- Turns under a robot's fixed base and carries its shoulder.
- Datum: axis 1 (z); upper face z = 0.
- Axis 1 reducer on that face: case 210 mm, eight M10 on 232. Its 166 mm input gear runs down to z = −34. Below it come a 70 × 90 × 10 bearing, from z = −38, and a 60 × 82 × 8 seal.
- Axis 1 motor hangs from x = 108, z = −66: spigot 110, four M8 on 145. Its 58 mm pinion reaches up to z = −14.
- Axis 2 lies along y through x = −180, z = −275. Reducer at y = −70: case 190, sixteen M8 on 206. An identical motor enters from the other side, at y = −28.
- Cables pass down the middle to the shoulder.
- Each axis has a 34 mm stop buffer on an M12 bolt: axis 1's stands on the upper face at x = −185, axis 2's looks along −y from x = −83, y = −122, z = −140.
- A hose bracket sits at x = −26, y = −192, z = −40, on four M6, 44 × 24 apart.
- Peak torques: 2,450 N·m on axis 1, 2,900 on axis 2. About 120 kg hangs below.
- Grease must stay in. 60 a year.

Two drives at right angles, joined by a hollow leg, make a shape for casting. At 60 a year that means sand. I choose ductile iron: the part sits close to axis 1, so its mass adds little inertia, and its threads hold the reducers' screws well.

One core forms the gear room, cable way and hollow leg; the other forms the axis 2 motor's well. The leg's walls are about 14 to 22 mm, but only 7 mm where the axis 1 motor's pocket passes the cable way. Outer faces have 1.5° of draft, and most machined faces carry 3 mm of stock.

The reducer seat, gear room, bearing seat and seal seat are all bored from the top in one setting, so they share an axis. The bearing's seat is 90.04 mm, a slip fit.

At 2,900 N·m, each axis 2 case screw must hold 2,900 / 0.103 / 16 = 1.8 kN by friction, which an M8 of grade 12.9 can do.

The part in build123d (millimetres):

```python
"""Turret."""

import math
from bisect import bisect
from functools import cache
from itertools import accumulate
from typing import NamedTuple
from build123d import *

SIDES = (-1, 1)
PITCH = {3: 0.5, 4: 0.7, 5: 0.8, 6: 1, 8: 1.25, 10: 1.5, 12: 1.75, 16: 2, 18: 1, 20: 2.5, 22: 1.5}
TAP_DRILL = {3: 2.5, 4: 3.3, 5: 4.2, 6: 5, 8: 6.8, 10: 8.5, 12: 10.2, 16: 14, 18: 17, 20: 17.5, 22: 20.5}
LEAD_IN = 0.8
PLAY = 0.04
STOCK, DRAFT, POINT = 3, math.tan(math.radians(1.5)), 0.3  # machining stock, taper of a pattern, a drill's point over its diameter
SHOULDER_X = -180
SHOULDER_DROP = 275
J2_SEAT = -70
J2_MOTOR_Y = -28
SWING = {"J1": (-170, 170), "J2": (-52, 172), "J3": (-152, 80)}  # from stop to stop; the controller's limits lie 2 inside
STOP_D = 34
J1_STOP_R = 185
J2_STOP_FACE = -122
ZERO_D, ZERO_DOT, ZERO_R = 4, 2.5, {"J2": 131, "J3": 112, "J5": 50}  # holes for the mastering pin and the marks of J1 and J6
ZERO_FACE = {"link": -139, "turret": -106, "elbow": -76}


class Servo(NamedTuple):
    """AC servo with the standard flange of its frame size."""
    frame: float
    spigot: float
    pcd: float
    screw: int
    shaft: int
    shaft_l: float
    flange_t: float
    stator_l: float
    brake_l: float
    encoder_l: float


class Cycloid(NamedTuple):
    """Cycloidal reducer with its main bearings; z = 0 is the face on which the case's flange sits."""
    flange_d: float
    flange_t: float
    case_d: float
    behind: float
    ahead: float
    pcd: float
    screws: int
    screw: int
    carrier_d: float
    face: float
    bore: float


SERVO_130 = Servo(130, 110, 145, 8, 22, 54, 14, 112, 38, 36)
RV_100C = Cycloid(250, 22, 210, 10, 48, 232, 8, 10, 199, 62, 73)
RV_125N = Cycloid(221, 18, 190, 22, 32, 206, 16, 8, 160, 47, 37)
J1_MODULE = 2
J1_TEETH = (81, 27)
J1_MOTOR_Z = -66
J1_MOTOR_X = J1_MODULE * sum(J1_TEETH) / 2
CABLE_TUBE_D = 60
TURRET_ROWS = [(-8, -160, 160, -160, 160, 2), (34, -160, 166, -160, 160, 2), (56, -138, 180, -150, 150, 2.1), (74, -75, 193, -132, 132, 2.4),
               (102, -16, 216, -106, 106, 3),
               (160, 26, 255, -80, 74, 4), (220, 58, 285, -68, 54, 5), (275, 68, 292, -64, 46, 5)]
TURRET_ROOM = [(66, -14, 168, -116, 116, 2.4), (80, -12, 182, -110, 110, 2.6), (102, 2, 202, -92, 92, 3), (160, 44, 240, -58, 60, 4)]
SHOULDER_R, SHOULDER_BACK, HARNESS_BOSS, HARNESS_FACE = 120, 52, (-26, -40), -192
TURRET_PLUGS, TURRET_CLIP_HOLES = [(-78, -104, -132), (-118, -138, -103)], [(-82, -68, -136), (-82, -82, -123)]  # x, z, face
STOP_AT = (-86, -138, -120)
STOP_SIZE = (12, 30, 54)
J1_BEARING = (70, 90, 10)
WAY = {"+X": Vector(1, 0, 0), "-X": Vector(-1, 0, 0), "+Y": Vector(0, 1, 0), "-Y": Vector(0, -1, 0), "+Z": Vector(0, 0, 1), "-Z": Vector(0, 0, -1)}


def facing(way, at=(0, 0, 0), across=None):
    """The plane through at that looks along way."""
    return Plane(at, x_dir=across or ((0, 1, 0) if way[1] == "X" else (1, 0, 0)), z_dir=WAY[way])


def spot(way, level, u=0, v=0):
    """The point at that level along an axis; u and v are the two other coordinates, in the order x, y, z."""
    return Vector({"X": (level, u, v), "Y": (u, level, v), "Z": (u, v, level)}[way[-1]])


def polar(radius, angle):
    return radius * math.cos(math.radians(angle)), radius * math.sin(math.radians(angle))


def swung(point, angle):
    """The point (x, z), turned about y."""
    moved = Vector(point[0], 0, point[1]).rotate(Axis.Y, angle)
    return moved.X, moved.Z


def ring(way, centre, pcd, count, start=0):
    return [Vector(centre) + spot(way, 0, *polar(pcd / 2, start + 360 * k / count)) for k in range(count)]


def corners(way, centre, width, height):
    return [Vector(centre) + spot(way, 0, a * width / 2, b * height / 2) for a in SIDES for b in SIDES]


def oblong(u, v, width, height, radius):
    """A rectangle with round corners, as the circles that its outline runs round."""
    return [(u + a * (width / 2 - radius), v + b * (height / 2 - radius), radius) for a, b in ((-1, -1), (1, -1), (1, 1), (-1, 1))]


def band(way, level, circles, inset=0):
    """The outline that runs anticlockwise round circles (u, v, radius); a negative radius is a hollow."""
    circles = [(u, v, r - inset) for u, v, r in circles]
    turns, edges = [], []
    for (u0, v0, r0), (u1, v1, r1) in zip(circles, circles[1:] + circles[:1]):
        turns.append(math.degrees(math.atan2(v1 - v0, u1 - u0) - math.acos((r0 - r1) / math.hypot(u1 - u0, v1 - v0))))
    rim = lambda k, angle: spot(way, level, *circles[k][:2]) + spot(way, 0, *polar(circles[k][2], angle))
    for k, turn in enumerate(turns):
        sweep = (turn - turns[k - 1]) % 360 if circles[k][2] > 0 else -((turns[k - 1] - turn) % 360)
        edges.append(Edge.make_three_point_arc(rim(k, turn - sweep), rim(k, turn - sweep / 2), rim(k, turn)))
        edges.append(Edge.make_line(rim(k, turn), rim((k + 1) % len(circles), turn)))
    return Wire(edges)


def slab(way, circles, start, end):
    return Solid.extrude(Face(band(way, start, circles)), spot(way, end - start))


def pillow(way, circles, levels):
    """A solid through one outline at several (level, inset): draft, chamfers and rounded rims."""
    return Solid.make_loft([band(way, level, circles, inset) for level, inset in levels], ruled=True)


def drafted(way, circles, start, end):
    """The outline at level 0, the mould's parting, tapering toward both ends."""
    return pillow(way, circles, [(level, abs(level) * DRAFT) for level in sorted({start, end} | ({0} if start * end < 0 else set()))])


def turned(profile, on=Plane.XY):
    """The solid of revolution of (radius, z) corners about the plane's normal."""
    return on * Solid.revolve(Face(Wire.make_polygon([(r, 0, z) for r, z in profile])), 360, Axis.Z)


class Cut(NamedTuple):
    """A machined feature. It goes depth into the work under its points, and clears over above them; way looks out of the work."""
    kind: str
    way: str
    points: list
    size: float
    depth: float
    over: float = 0
    circles: list = None
    cored: float = 0
    island: float = 0


def drilled(way, points, diameter, depth, over=0):
    return Cut("drill", way, points, diameter, depth, over)


def tapped(way, points, thread, depth, over=0):
    return Cut("tap", way, points, thread, depth, over)


def sunk(way, points, diameter, depth, over=0, cored=0, island=0):
    """A round recess with a flat floor; cored: the diameter that is already open; island: one that is left standing."""
    return Cut("sink", way, points, diameter, depth, over, None, cored, island)


def seat(way, point, diameter, depth, cored=0, island=0):
    """An H7 recess with a lead-in."""
    return Cut("seat", way, [Vector(point)], diameter, depth, 0, None, cored, island)


def pocket(way, level, circles, depth, over=0, cored=0):
    """What lies inside an outline; cored: how wide a rim is left to take."""
    return Cut("pocket", way, [spot(way, level)], 0, depth, over, circles, cored)


def faced(way, level, circles, over):
    """A face that is milled right across, at least as far as the outline."""
    return Cut("face", way, [spot(way, level)], 0, 0, over, circles)


def pilot_depth(cut):
    return cut.depth + (2 * PITCH[cut.size] if cut.kind == "tap" else 2 if cut.kind == "ream" else 0)


def drill_size(cut):
    return TAP_DRILL[cut.size] if cut.kind == "tap" else round(cut.size - (0.1 if cut.size <= 6 else 0.2), 1) if cut.kind == "ream" else cut.size


def cutters(cut):
    r, top, floor, end = cut.size / 2, cut.over, -cut.depth, -pilot_depth(cut)
    if cut.circles:
        at, sign = cut.points[0].dot(spot(cut.way, 1)), int(cut.way[0] + "1")
        return [slab(cut.way, cut.circles, at + sign * floor, at + sign * top)]
    pilot = drill_size(cut) / 2
    flat, piloted = [(r, top), (r, floor), (cut.island / 2, floor)], [(r, top), (r, floor), (pilot, floor), (pilot, end), (0, end - 2 * POINT * pilot)]
    wall = {"drill": [(r, top), (r, floor), (0, floor - POINT * cut.size)], "seat": [(r + LEAD_IN, 0), (r, -LEAD_IN), *flat[1:]], "tap": piloted,
            "ream": piloted}.get(cut.kind, flat)
    tool = turned([(cut.island / 2, top), *wall])
    return [facing(cut.way, point) * tool for point in cut.points]


def machine(*cuts):
    """Takes the features out of the part that is being built."""
    for cut in cuts:
        add(cutters(cut), mode=Mode.SUBTRACT, clean=False)


def section(x, y0, y1, z0, z1, n, slope):
    """The outline across X at x; n: 2 an ellipse, 6 nearly square. Both halves lean in from z = 0 by slope, the draft."""
    y, half, edges = (y0 + y1) / 2, (y1 - y0) / 2, []
    for high in (z1, z0):
        lean = min(slope * abs(high), 0.6 * half)
        turns = [k * math.pi / 400 for k in range(401)]
        rise = [abs(math.sin(t)) ** (2 / n) if 0 < k < 400 else 0 for k, t in enumerate(turns)]
        fine = [(x, y + (half - lean * r) * math.copysign(abs(math.cos(t)) ** (2 / n), math.cos(t)), high * r) for t, r in zip(turns, rise)]
        run = [0, *accumulate(math.dist(a, b) for a, b in zip(fine, fine[1:]))]
        spots = [(bisect(run, s := run[-1] * k / 12) - 1, s) for k in range(1, 12)]
        between = [Vector(fine[i]) + (Vector(fine[i + 1]) - Vector(fine[i])) * ((s - run[i]) / (run[i + 1] - run[i])) for i, s in spots]
        ways = [Vector(0, -lean, way * high).normalized() * (run[-1] / 12) for way in (1, -1)]
        edges.append(Edge.make_spline([Vector(fine[0]), *between, Vector(fine[-1])], ways, parameters=list(range(13)), scale=False))
    return Wire(edges)


def even(rows, count):
    """Rows at even steps, on curves that pass through the given ones and never overshoot them."""
    steps = [math.hypot(b[0] - a[0], max(abs(v - u) for u, v in zip(a[1:5], b[1:5]))) for a, b in zip(rows, rows[1:])]
    rates = [[(v - u) / h for u, v in zip(a, b)] for a, b, h in zip(rows, rows[1:], steps)]
    slopes = [rates[0], *([2 * p * q / (p + q) if p * q > 0 else 0 for p, q in zip(a, b)] for a, b in zip(rates, rates[1:])), rates[-1]]
    out = []
    for i in range(count):
        s, k = i * sum(steps) / (count - 1), 0
        while k < len(steps) - 1 and s > steps[k]:
            s, k = s - steps[k], k + 1
        t, h = s / steps[k], steps[k]
        out.append([(1 + 2 * t) * (1 - t) ** 2 * a + t * (1 - t) ** 2 * h * p + t * t * (3 - 2 * t) * b + t * t * (t - 1) * h * q
                    for a, b, p, q in zip(rows[k], rows[k + 1], slopes[k], slopes[k + 1])])
    return out


def body(rows, at, count=14):
    """A smooth solid along the plane's x through rows (x, y0, y1, z0, z1, n), drafted from the plane."""
    rows = even(rows, count)
    near = [(rows[max(k - 1, 0)], rows[min(k + 1, len(rows) - 1)]) for k in range(len(rows))]
    steep = [min(math.hypot(1, max(abs(b[1] - a[1]), abs(b[2] - a[2])) / (b[0] - a[0])), 4) for a, b in near]
    return Solid.make_loft([at * section(*row, DRAFT * s) for row, s in zip(rows, steep)])


def wedge(along, pull, start, end):
    """All between two levels along an axis, narrowing both ways from the parting: it gives draft to flat ends that lie along the pull."""
    third, reach = ({"X", "Y", "Z"} - {along, pull}).pop(), 400
    lean = min(reach * DRAFT * 0.8, (end - start) * 0.45)
    outline = [(start, 0), (start + lean, -reach), (end - lean, -reach), (end, 0), (end - lean, reach), (start + lean, reach)]
    return Solid.extrude(Face(Wire.make_polygon([spot(along, a) + spot(pull, b) + spot(third, -1200) for a, b in outline])), spot(third, 2400))


def servo_screws(servo, way, centre):
    return ring(way, centre, servo.pcd, 4, 45)


def case_screws(rv, way, centre):
    return ring(way, centre, rv.pcd, rv.screws, 180 / rv.screws)


def casting(skin, room, cuts):
    with BuildPart() as part:
        add(skin, clean=False)
        add(room, mode=Mode.SUBTRACT, clean=False)
        machine(*cuts)
    return part.part


DOWN = Plane((0, 0, 0), x_dir=(0, 0, -1), z_dir=(0, 1, 0))
SHOULDER = lambda y: Vector(SHOULDER_X, y, -SHOULDER_DROP)
GEAR_ROOM_D, GEAR_FLOOR, J1_SEAL = 174, -38, (CABLE_TUBE_D, 82, 8)
J1_SEAL_TOP = GEAR_FLOOR - J1_BEARING[2]
HARNESS_SCREWS = corners("Y", (HARNESS_BOSS[0], HARNESS_FACE, HARNESS_BOSS[1]), 44, 24)
J2_STOP = swung((STOP_AT[0] - STOP_SIZE[0] - STOP_D / 2, STOP_AT[2]), SWING["J2"][1])  # from the shoulder's axis
J1_STOP_AT, J2_STOP_AT = Vector(-J1_STOP_R, 0, 0), SHOULDER(J2_STOP_FACE) + Vector(J2_STOP[0], 0, J2_STOP[1])
J2_ZERO = SHOULDER(ZERO_FACE["turret"]) + Vector(0, 0, ZERO_R["J2"])
stop_thread = lambda way, *points: tapped(way, list(points), 12, 25)


def barrel(radius, near, far, centre):
    """A joint's drum about y, drafted from y = 0, with a rounded far edge."""
    return turned([(0, near), (radius + near * DRAFT, near), (radius, 0), (radius - 1, far - 12), (radius - 4, far - 4), (radius - 12, far), (0, far)],
                  facing("+Y", centre))


@cache
def turret_skin():
    with BuildPart() as part:
        add(body(TURRET_ROWS, DOWN, 16) & wedge("Z", "Y", -500, 5.5), clean=False)
        add(barrel(SHOULDER_R, J2_SEAT - STOCK, SHOULDER_BACK, SHOULDER(0)), clean=False)
        add(drafted("Y", oblong(J1_MOTOR_X, -37, 146, 68, 10), -76, 76), clean=False)  # the J1 motor's pad
        add(pillow("Y", oblong(*HARNESS_BOSS, 70, 46, 8), [(HARNESS_FACE - STOCK, 1.5), (-110, -1)]), clean=False)
        add([turned([(0, 60), (15, 60), (12, -face + 2), (0, -face + 2)], facing("-Y", (x, 0, z))) for x, z, face in TURRET_PLUGS], clean=False)
        add(drafted("Y", oblong(9 - J1_STOP_R, -16, 60, 42, 6), -22, 22), clean=False)  # seats of the J1 and J2 buffers
        add(turned([(0, 60), (21, 60), (19, 2 - J2_STOP_FACE), (0, 2 - J2_STOP_FACE)], facing("-Y", (J2_STOP_AT.X, 0, J2_STOP_AT.Z))), clean=False)
        add(drafted("Y", oblong(J2_ZERO.X, J2_ZERO.Z, 22, 20, 5), J2_ZERO.Y, -40), clean=False)
        add(turned([(0, -J2_SEAT - 20), (90, -J2_SEAT - 20), (92, 80), (0, 80)], facing("-Y", SHOULDER(0))), mode=Mode.SUBTRACT, clean=False)
    return part.part


@cache
def turret_recess():
    """The cored well of the J2 motor, with its print."""
    return turned([(0, J2_MOTOR_Y + STOCK), (88, J2_MOTOR_Y + STOCK), (94, J2_MOTOR_Y + 9), (96, 0), (94, 90), (0, 90)], facing("+Y", SHOULDER(0)))


@cache
def turret_room():
    """The cored gear room, cable way and hollow leg, with their prints."""
    with BuildPart() as part:
        add(turned([(0, 40), (GEAR_ROOM_D / 2 - STOCK, 40), (GEAR_ROOM_D / 2 - STOCK, GEAR_FLOOR + STOCK), (28, GEAR_FLOOR + STOCK), (28, -66), (34, -80),
                    (34, -175), (0, -175)]) & wedge("Z", "Y", -170, 38))
        add(body(TURRET_ROOM, DOWN, 6), clean=False)
    return part.part


J1_PORTS = [Vector(side * 18, 157, -24) for side in SIDES]  # grease in and out
J2_PORTS = [SHOULDER(J2_MOTOR_Y) + Vector(0, 0, side * 78) for side in SIDES]
TURRET_EARTH = SHOULDER(J2_MOTOR_Y) + Vector(73, 0, 12)
TURRET_HOLES = [drilled("+Y", J1_PORTS, TAP_DRILL[8], 76, 4), tapped("+Y", J1_PORTS, 8, 10, 4),
                tapped("-Y", [(x, face, z) for x, z, face in TURRET_CLIP_HOLES], 5, 5, 6),
                drilled("-Y", [(0, -154, -7)], ZERO_DOT, 2, 0.6), drilled("-Y", [J2_ZERO], ZERO_D, 12, 1)]  # zero marks of J1 and J2
TURRET_TOOLING = [(*polar(142, angle), 0) for angle in (-48, 48, 92)]
TURRET_CUTS = [faced("+Z", 0, oblong(-14, 0, 396, 330, 100), 6), stop_thread("+Z", J1_STOP_AT),
               seat("+Z", (0, 0, 0), RV_100C.case_d, RV_100C.behind, GEAR_ROOM_D - 8),
               sunk("+Z", [(0, 0, -RV_100C.behind)], GEAR_ROOM_D, -GEAR_FLOOR - RV_100C.behind, 0, 54),
               seat("+Z", (0, 0, GEAR_FLOOR), J1_BEARING[1] + PLAY, J1_BEARING[2], 54), seat("+Z", (0, 0, J1_SEAL_TOP), J1_SEAL[1], J1_SEAL[2] + 1, 54),
               sunk("+Z", [(0, 0, J1_SEAL_TOP - J1_SEAL[2] - 1)], CABLE_TUBE_D + 3, 18, 0, 54), tapped("+Z", case_screws(RV_100C, "Z", (0, 0, 0)), 10, 21),
               drilled("+Z", TURRET_TOOLING, 8.5, 76),
               pocket("-Z", J1_MOTOR_Z, oblong(J1_MOTOR_X + 10, 0, 154, 170, 11), 0, 26), seat("-Z", (J1_MOTOR_X, 0, J1_MOTOR_Z), SERVO_130.spigot, 5),
               sunk("-Z", [(J1_MOTOR_X, 0, J1_MOTOR_Z + 5)], 64, 53),
               tapped("-Z", servo_screws(SERVO_130, "Z", (J1_MOTOR_X, 0, J1_MOTOR_Z)), 8, 18),
               sunk("-Y", [SHOULDER(J2_SEAT)], 2 * SHOULDER_R + 4, 0, 16, 176), seat("-Y", SHOULDER(J2_SEAT), RV_125N.case_d, RV_125N.behind + 1),
               tapped("-Y", case_screws(RV_125N, "Y", SHOULDER(J2_SEAT)), 8, 19),
               faced("-Y", HARNESS_FACE, oblong(*HARNESS_BOSS, 72, 48, 8), STOCK), tapped("-Y", HARNESS_SCREWS, 6, 14),
               sunk("-Y", [(x, face, z) for x, z, face in TURRET_PLUGS], 28, 0, 3), tapped("-Y", [(x, face, z) for x, z, face in TURRET_PLUGS], 8, 10),
               sunk("-Y", [J2_STOP_AT], 42, 0, 3), stop_thread("-Y", J2_STOP_AT),
               sunk("+Y", [SHOULDER(J2_MOTOR_Y)], 178, 0, 6), seat("+Y", SHOULDER(J2_MOTOR_Y), SERVO_130.spigot, 20),
               tapped("+Y", servo_screws(SERVO_130, "Y", SHOULDER(J2_MOTOR_Y)), 8, 13),
               tapped("+Y", J2_PORTS, 8, 25), tapped("+Y", [TURRET_EARTH], 5, 12)]


@cache
def make_turret():
    return casting(turret_skin(), [turret_room(), turret_recess()], TURRET_CUTS + TURRET_HOLES)


result = make_turret()
```
